An 80 mm fan blows filtered air into the case of a studio turntable. The filter sits outside the wall and the fan inside, so any leak between fan and wall lets the fan draw warm air back from the case in place of fresh air through the filter.

- Wall: flat steel with a 76 mm round opening.
- Fan: 80 × 80 mm frame, 76 mm bore, flat face toward the wall. At the middle of each side the frame is only 2 mm wide.
- Four M4 screws on a 71.5 mm square, all centred on the opening.
- Round each screw a steel ring, 8 mm across and 1 mm thick, sets the distance between wall and fan.
- Up to 40 °C, dry; it should also keep the fan's hum out of the wall as far as the screws allow.
- 100 a year.

The steel rings fix the gap at 1 mm, so the seal only has to fill it. Closed-cell foam 1.5 mm thick is squeezed by a third, enough to follow a painted wall without bowing the fan's thin frame.

It is one closed piece with a 76 mm bore that matches wall and fan, so nothing hangs into the airstream. The four holes are 8 mm and fit round the rings.

I make the outside 84 mm square, not 80. The rings reach 39.75 mm from the centre line, so at 80 mm only 0.25 mm of foam would remain outside them and the corners would tear in handling. At 84 there are 2.25 mm.

It is cut flat from sheet; a moulded seal would need a tool that 100 a year do not justify.

CAD program (CadQuery, mm):

```python
"""Fan gasket."""

import cadquery as cq

GASKET = 1.5
FAN_SIZE = 80
FAN_PITCH = 71.5
FAN_BORE = 76
FAN_HOLES = [(su * FAN_PITCH / 2, sv * FAN_PITCH / 2) for su in (-1, 1) for sv in (-1, 1)]
SPACER = {4: 8, 6: 12}  # DIN 988 rings that keep a screw from crushing a gasket

gasket = (
    cq.Workplane("XY")
    .box(FAN_SIZE + 4, FAN_SIZE + 4, GASKET, centered=(True, True, False))
    .edges("|Z")
    .fillet(4)
    .faces(">Z")
    .workplane(origin=(0, 0, GASKET))
    .hole(FAN_BORE)
    .pushPoints(FAN_HOLES)
    .hole(SPACER[4])
)

result = gasket
```
